All positions are mm from the gearbox's face, outward along the axle.

- The hub joins a gearmotor's shaft to a wheel, runs in an outer bearing and carries the magnet of an angle sensor.
- Shaft: 4 across, flat 1.5 from the axis, flat from 4 to the end at 12.
- Wheel: 12.7 square pocket from 4.4 to 10.7, then an 8.2 bore to 17.
- Ball bearing: bore 8, from 20.5 to 24. The hub must slide in it.
- Magnet: 4 across, 2 thick; its face belongs at 24.5, 1.7 short of the sensor's board.
- 0.2 N·m at stall, 280 rpm, 2.7 N radial.
- The hub comes off for repair.
- 400 a year.

Bearing and magnet must run true to each other, so I turn the journal and the magnet's pocket in one chucking, from acetal, which slides well on steel. Square and bore are milled afterwards.

The journal is 7.98 mm for the 8 mm bearing. The last 2 mm drop to 7.9, because the magnet, pressed into a 3.94 pocket, swells the tip. A 2.5 vent behind it lets the magnet be pushed out.

A D bore takes the torque, so the M3 grub screw on the flat only takes up play and holds the hub on. The bore is 7.3 deep and its floor stops on the shaft's end. That sets the magnet's gap without a gauge.

The square is 12.6 by 6 long, with corners trimmed to 17 mm across to clear the pocket's corners. The grub screw sits within the square, hidden by the wheel, so the wheel comes off first.

The part in OpenSCAD (millimetres):

```openscad
// Hub. z runs outward from the inner face of the square. The D bore takes the torque; the grub screw, from +y, takes up its play and holds the hub on

$fn = 96;
eps = 0.01;

LEAD_IN = 0.3;
GRIP = 0.06;
SLIP = 0.02;
SQUARE = 12.7;
WHEEL_Y = 67.4;
SHAFT_D = 4;
SHAFT_FLAT = 1.5;
SHAFT_L = 12;
MOTOR_Y = 56.7;  // the gearbox's face
BEARING_BORE = 8;
MAGNET_D = 4;
MAGNET_T = 2;
SQUARE_L = 6;
HUB_L = 19.8;
HUB_PLAY = 0.1;
HUB_CORNERS_D = 17;
HUB_Y = WHEEL_Y - SQUARE_L;
HUB_D = BEARING_BORE - SLIP;
HUB_TIP_D = 7.9;  // the tip is relieved where the magnet swells it
HUB_BORE = SHAFT_D + SLIP;  // for the 4 mm D shaft
HUB_FLAT = SHAFT_FLAT + SLIP / 2;
HUB_RELIEF_D = 1.5;
HUB_FLAT_W = 2 * sqrt(pow(HUB_BORE / 2, 2) - pow(HUB_FLAT, 2));
HUB_BORE_L = MOTOR_Y + SHAFT_L - HUB_Y;  // its floor stops on the shaft's end, which sets the magnet's air gap
HUB_VENT_D = 2.5;  // the magnet is pushed out through the vent
HUB_CHAMFER = 0.5;
GRUB_AT = 3;

pocket = (MAGNET_D - GRIP) / 2;
square_w = SQUARE - HUB_PLAY;
mouth = HUB_BORE / 2 + LEAD_IN;

module body() {
    intersection() {
        rotate_extrude()
            polygon([
                [0, 0],
                [HUB_CORNERS_D / 2, 0],
                [HUB_CORNERS_D / 2, SQUARE_L - HUB_CHAMFER],
                [HUB_CORNERS_D / 2 - HUB_CHAMFER, SQUARE_L],
                [HUB_D / 2, SQUARE_L],
                [HUB_D / 2, HUB_L - MAGNET_T],
                [HUB_TIP_D / 2, HUB_L - MAGNET_T],
                [HUB_TIP_D / 2, HUB_L - HUB_CHAMFER],
                [HUB_TIP_D / 2 - HUB_CHAMFER, HUB_L],
                [0, HUB_L]
            ]);
        translate([-square_w / 2, -square_w / 2, -eps])
            cube([square_w, square_w, HUB_L + 2 * eps]);
    }
}

module d_bore() {
    difference() {
        circle(HUB_BORE / 2);
        translate([-HUB_BORE / 2, HUB_FLAT])
            square(HUB_BORE);
    }
    // room for the flat's two corners
    hull()
        for (side = [-1, 1])
            translate([side * HUB_FLAT_W / 2, HUB_FLAT - HUB_RELIEF_D / 2])
                circle(HUB_RELIEF_D / 2);
}

difference() {
    body();

    // vent
    translate([0, 0, -eps])
        cylinder(h = HUB_L + 2 * eps, r = HUB_VENT_D / 2);

    // shaft bore and its lead-in
    translate([0, 0, -eps])
        linear_extrude(HUB_BORE_L + eps)
            d_bore();
    translate([0, 0, -eps])
        cylinder(h = mouth + eps, r1 = mouth + eps, r2 = 0);

    // magnet pocket and its lead-in
    translate([0, 0, HUB_L - MAGNET_T])
        cylinder(h = MAGNET_T + eps, r = pocket);
    translate([0, 0, HUB_L - LEAD_IN - eps])
        cylinder(h = LEAD_IN + 2 * eps, r1 = pocket - eps, r2 = pocket + LEAD_IN + eps);

    // grub screw
    translate([0, 0, GRUB_AT])
        rotate([-90, 0, 0])
            cylinder(h = SQUARE, r = 3 / 2);  // M3
}
```
